Job: the sliding foot section of an easel's side leg.

The upper section is a 27 mm square leg with a groove 14.5 mm wide and 17 deep. Measured from that leg's pivot, the groove starts with a round end at 31 mm and runs out of the leg's end at 507 mm. A band crosses its open side at 476 mm, 0.5 mm above the leg's face. An M5 cup square bolt goes through this section from the open side, at 74 mm when folded, and through a slot in the groove's floor to a wing nut. The head is 13 mm across and 3 high. The section slides out 370 mm and is clamped anywhere.

A rubber foot, 10 mm across and 5 high, goes on the tip; folded, it must not pass the leg's end.

Standing, the foot carries 53 N. Square to the leg, that is 18 N toward the groove's floor and 10 N sideways. Ground is wet or gritty. 8,000 a year.

Fully out, 370 mm of this section stands free of the upper leg. The foot's load bends it there with 6.7 and 3.8 N m. In a section 14 mm wide and 16.5 high, that adds up to about 18 MPa at the corner, which straight-grained beech takes easily.

Those sizes also leave 0.5 mm of play in the groove, both ways, for swelling and grit. The inner end is round like the groove's, and 2 mm short of it.

The bolt's head sits in a trench 3.2 mm deep across the upper face, so it does not stand proud. Under it a slot, 5.2 mm wide, grips the square neck, and the wing nut can be turned with one hand. About 9 mm of wood remains below.

The last 40 mm taper to 10.5 mm, close to the foot's diameter. The wood ends at 502 mm, so the 5 mm foot finishes flush with the folded leg. Sawing, routing and a drilling jig make it.

CAD program (CadQuery, mm):

```python
"""Lower leg."""

import cadquery as cq

BOLT_HOLE = 5.3
HEAD_SEAT, HEAD_DEPTH = 14, 3.2  # sinks the head of an M5 cup square bolt
NECK_SEAT, NECK_DEPTH = (11, 5.2), 4.2  # keeps an M5 square neck from turning
LEG_L = 507
LOWER_W, LOWER_H, LOWER_X, LOWER_TIP, FOOT = 14, 16.5, 33, (40, 10.5), (10, 5)  # the lower leg's tapered tip and its foot
SLIDE_BOLT = 74

length = LEG_L

end, (taper, tip) = length - FOOT[1], LOWER_TIP

# from the upper leg's pivot; the groove's floor at z = 0
leg = (
    cq.Workplane("XY")
    .moveTo(LOWER_X + LOWER_W / 2, -LOWER_W / 2)
    .lineTo(end - taper, -LOWER_W / 2)
    .lineTo(end, -tip / 2)
    .lineTo(end, tip / 2)
    .lineTo(end - taper, LOWER_W / 2)
    .lineTo(LOWER_X + LOWER_W / 2, LOWER_W / 2)
    .threePointArc((LOWER_X, 0), (LOWER_X + LOWER_W / 2, -LOWER_W / 2))
    .close()
    .extrude(LOWER_H)
)

# A trench across the leg for a cup head, and a slot under it for the square neck.
top = (SLIDE_BOLT, 0, LOWER_H)
bolt_hole = cq.Workplane("XY", origin=top).circle(BOLT_HOLE / 2).extrude(-LOWER_H)
trench = cq.Workplane("XY", origin=top).rect(HEAD_SEAT, LOWER_W).extrude(-HEAD_DEPTH)
neck = cq.Workplane("XY", origin=top).slot2D(*NECK_SEAT).extrude(-(HEAD_DEPTH + NECK_DEPTH))

result = leg.cut(bolt_hole).cut(trench).cut(neck)
```
